A 90 kg indoor robot creeps up to obstacles at 0.08 m/s and must feel the touch through a soft edge around its foot. Two equal strips, front and rear, go round its 420 × 490 mm outline, which has 75 mm corners; design one. The base plate lies 7 mm inside that outline, with its underside 38 mm above the floor. A ribbon switch on the plate's edge has its outer face 3.8 mm inside the outline. The cover above ends at 44 mm, and the strip must stay 25 mm off the floor. A 3 mm steel clamp below the plate leaves a 2 mm gap for the strip. It is a band from 8 to 13 mm inside the outline, with a lug at each screw; further in, the wheels need the room. Its screws have 5.5 mm shoulders, at x = ±38 and ±92, 226 mm ahead of the robot's centre, and at x = ±191, 95 and 127 mm ahead. Floors are mopped daily; 4,000 strips a year.

The face must move easily while its root stays clamped, so the two are joined by a fold. The face is 6 mm thick and stands 2.5 mm outside the cover, so it touches first. Its back is 0.3 mm from the ribbon switch. Below, a U-shaped fold with 2 mm walls and a 2 mm gap lets the face move in, so the push goes to the switch and not into the clamp.

The flange is 2.5 mm thick in a 2 mm gap, so at the screws the clamp squeezes it by a fifth. Beside the drive wheels and round the corners the screws are about 190 mm apart. A fifth's squeeze takes about 4 N per mm of length, but 0.3 N/mm already bows the 5 × 3 mm clamp there by the whole 0.5 mm, so midway it hardly grips. On those stretches the flange must also be glued to the plate. Round lugs of 8 mm radius surround the eight screws, with 5.8 mm holes for the shoulders.

EPDM stands water and cleaning agents. The strip is pressed in a shut mould, where a blade forms the fold. It spans 30 to 43 mm above the floor, leaving 1 mm below the cover, and has a 2 mm chamfer at its lower edge.

The part in CadQuery (millimetres):

```python
"""Bumper strip."""

import cadquery as cq

width = 420
length = 490
corner = 75
side_x, end_y = width / 2, length / 2
seam = 1
sides = (-1, 1)
shell_z = 44
bumper_z, bumper_proud = 30, 2.5
bumper_t = 6
fold_t = 2
fold_gap = 2
bumper_flange_t = 2.5
plate_z = 38
plate_inset = 7
frame_t = 6
frame_inside = plate_inset + frame_t
bumper_screw_inset, bumper_lug_r, bumper_hole = 19, 8, 5.8
bumper_screws = [p for x in (38, 92) for p in ((x, end_y - bumper_screw_inset), (x, bumper_screw_inset - end_y))] + [(side_x - bumper_screw_inset, s * y) for y in (95, 127) for s in sides]
bumper_screws += [(-x, y) for x, y in bumper_screws]


def level(z):
    return cq.Workplane("XY", origin=(0, 0, z))


def outline(inset=0, z=0):
    """The robot's rounded plan."""
    plan = cq.Sketch().rect(width - 2 * inset, length - 2 * inset).vertices().fillet(corner - inset)
    return level(z).placeSketch(plan)


def bumper_seat(inset, z, thickness):
    """The band under the base plate's rim, with a lug at each of the bumper's screws."""
    screws = level(z).pushPoints(bumper_screws)
    return (
        outline(inset, z).extrude(-thickness)
        .cut(outline(frame_inside, z).extrude(-thickness))
        .union(screws.circle(bumper_lug_r).extrude(-thickness))
        .cut(level(z).pushPoints(bumper_screws).circle(bumper_hole / 2).extrude(-thickness))
    )


def make_bumper():
    """Half of the dark lower edge. Its face stands proud of the shell on a soft fold, which leaves the push to the switch behind it; its flange is clamped under the base plate. Origin: on the robot's upright axis, level with the strip's foot, 30 above the floor; the front looks toward -y."""
    back, seat = bumper_t - bumper_proud, plate_z - bumper_z
    front_half = cq.Workplane("XZ", origin=(0, -seam / 2, 0)).rect(2 * width, 4 * shell_z).extrude(length)
    return (
        outline(-bumper_proud).extrude(shell_z - seam - bumper_z)
        .faces("<Z").edges().chamfer(2)
        .cut(outline(back, fold_t).extrude(shell_z))
        .union(outline(back + fold_gap).extrude(seat))
        .cut(outline(back + fold_gap + fold_t).extrude(seat))
        .union(bumper_seat(back + fold_gap, seat, bumper_flange_t))
        .intersect(front_half)
    )


result = make_bumper()
```
